Two curved scoops of a wind rotor need a floor that holds their lower edges and keeps air from spilling out below. Angles are from the first of three arms, radii from the rotor's axis. The scoops reach out to 150 mm; their tabs take 4 mm rivets at radius 138.1, at 47.8 and 227.8 degrees, and at radius 27.6, at 75.1 and 255.1 degrees. A 30 mm tube passes through the middle. The floor lies on the three arms, at 0, 120 and 240 degrees, whose M6 screws come up from below at radii 45 and 61. At 500 rpm each scoop pulls outward with about 45 N. Blades pass outside radius 310. Two are needed a year.

The loads are small, so this is a flat plate: 2 mm 5052, laser-cut, no bends. It is 310 mm across, 5 mm beyond the scoops' tips all round, so the end of each scoop is fully covered. The blades are far outside.

The middle hole is 30.4 mm, which lets the finished scoop assembly slide down the tube. Four 4.1 mm holes take the rivets.

The arms' screws arrive from below, and their far ends lie between the scoops, where a spanner hardly fits. So the six holes are 8.7 mm, for M6 clinch nuts pressed in from above. The screws then clamp the arms against the disc, and it needs no fixing of its own.

All holes are cut in one setting with the outline, so scoops and arms keep their angles to each other without a jig.

The part in CadQuery (millimetres):

```python
"""Lower disc."""

import math
import cadquery as cq

CLINCH_HOLE = {3: 4.2, 4: 5.4, 5: 6.4, 6: 8.7}
SCOOP_ANGLE = 50  # the lower tier's tips, from the first arm
TUBE_D = 30
ARM_SCREW_R = (45, 61)
DISC_D = 310
DISC_T = 2
SCOOP_R = 82
SCOOP_SWEEP = 140
SCOOP_LAND = 22
SCOOP_TIP = 150
TAB_W = 18
TAB_RIVET = 9.5
RIVET_HOLE = 4.1


def polar(r, angle):
    return r * math.cos(math.radians(angle)), r * math.sin(math.radians(angle))


def circle_of(pcd, count, start=0):
    return [polar(pcd / 2, start + 360 * k / count) for k in range(count)]


def turn_z(angle):
    return cq.Location((0, 0, 0), (0, 0, 1), angle)


ARM_HOLES = [p for r in ARM_SCREW_R for p in circle_of(2 * r, 3)]


def scoop_end(side):
    """Where the scoop's flat land ends, at its tip (side 1) or root (-1): y runs back along the land, x is square to it."""
    x, y = polar(SCOOP_R, 90 - SCOOP_SWEEP / 2)
    run, rise = polar(SCOOP_LAND, SCOOP_SWEEP / 2)
    return cq.Location((SCOOP_TIP - (1 - side) * (x + run), 0, 0), (0, 0, 1), 180 - side * (90 - SCOOP_SWEEP / 2))


TAB_PLACES = [scoop_end(1), scoop_end(-1)]  # both tabs point along their +x
RIVET_PLACES = [end * cq.Location((TAB_RIVET, TAB_W / 2, 0)) for end in TAB_PLACES]
TIERS = [[turn_z(SCOOP_ANGLE - 90 * tier + 180 * k) for k in (0, 1)] for tier in (0, 1)]
tiers = [0]
screws = ARM_HOLES
rivets = [(turn * place).toTuple()[0] for tier in tiers for turn in TIERS[tier] for place in RIVET_PLACES]

result = (
    cq.Workplane("XY")
    .circle(DISC_D / 2)
    .circle(TUBE_D / 2 + 0.2)
    .pushPoints(rivets)
    .circle(RIVET_HOLE / 2)
    .pushPoints(screws)
    .circle(CLINCH_HOLE[6] / 2)
    .extrude(DISC_T)
)
```
